- 2,400 a year: eight lie across each double-walled fuel tank, between its inner and its outer floor.
- They carry the inner tank 20 mm above the outer floor, and tie the two floors together during the air test.
- Measured from the tank's centreline, the inner tank's underside is flat to 535 mm each side, and the outer tank's walls stand at 570 mm.
- Under each spacer the outer floor has seven slots, 12 × 80 mm, long side across the tank, at 150 mm pitch about the centreline. They give access from below.
- Air test: 35 kPa in the gap. The busiest spacer serves 489 mm of floor, 1,140 mm wide: 0.035 × 489 × 1,140 = 19.5 kN, pulling the floors apart.
- Fuel weight on the same spacer: about 2.1 kN.
- Leaked diesel must get past every spacer to a float switch at the tank's rear.

A 20 mm square tube gives the 20 mm gap without any machining. It is S235 with 2 mm walls, sawn to 1,050 mm, and is welded to the inner tank above and through the floor's slots below.

The length leaves 45 mm between each end and the outer tank's wall. Leaked fuel runs through there to the float switch; a full-width tube would dam it. The ends also stay 10 mm inside the flat part of the inner tank's underside.

In the air test the tube's two upright walls are in tension. Even if only the 7 × 80 = 560 mm above the slots worked, they would see 19,500 / (2 × 2 × 560) = 8.7 MPa. A solid bar would weigh about three times as much for nothing.

The tube's corners have a 3 mm radius, which leaves a flat 14 mm wide underneath. That covers the 12 mm slots, so the weld has metal behind it over its whole width.

The model, in OpenSCAD:

```openscad
// Tank spacer.

$fn = 96;

// square tubes under the inner tank
SPACER = 20;
SPACER_WALL = 2;
SPACER_HALF = 525;

module rounded_rectangle(size, radius) {
    offset(r = radius)
        square([size[0] - 2 * radius, size[1] - 2 * radius], center = true);
}

// A hollow section along Y that stands on the middle of one side.
module box_tube(length, size, wall) {
    translate([0, 0, size[1] / 2])
        rotate([90, 0, 0])
            linear_extrude(height = length, center = true)
                difference() {
                    rounded_rectangle(size, 1.5 * wall);
                    rounded_rectangle([size[0] - 2 * wall, size[1] - 2 * wall], 0.5 * wall);
                }
}

box_tube(2 * SPACER_HALF, [SPACER, SPACER], SPACER_WALL);
```
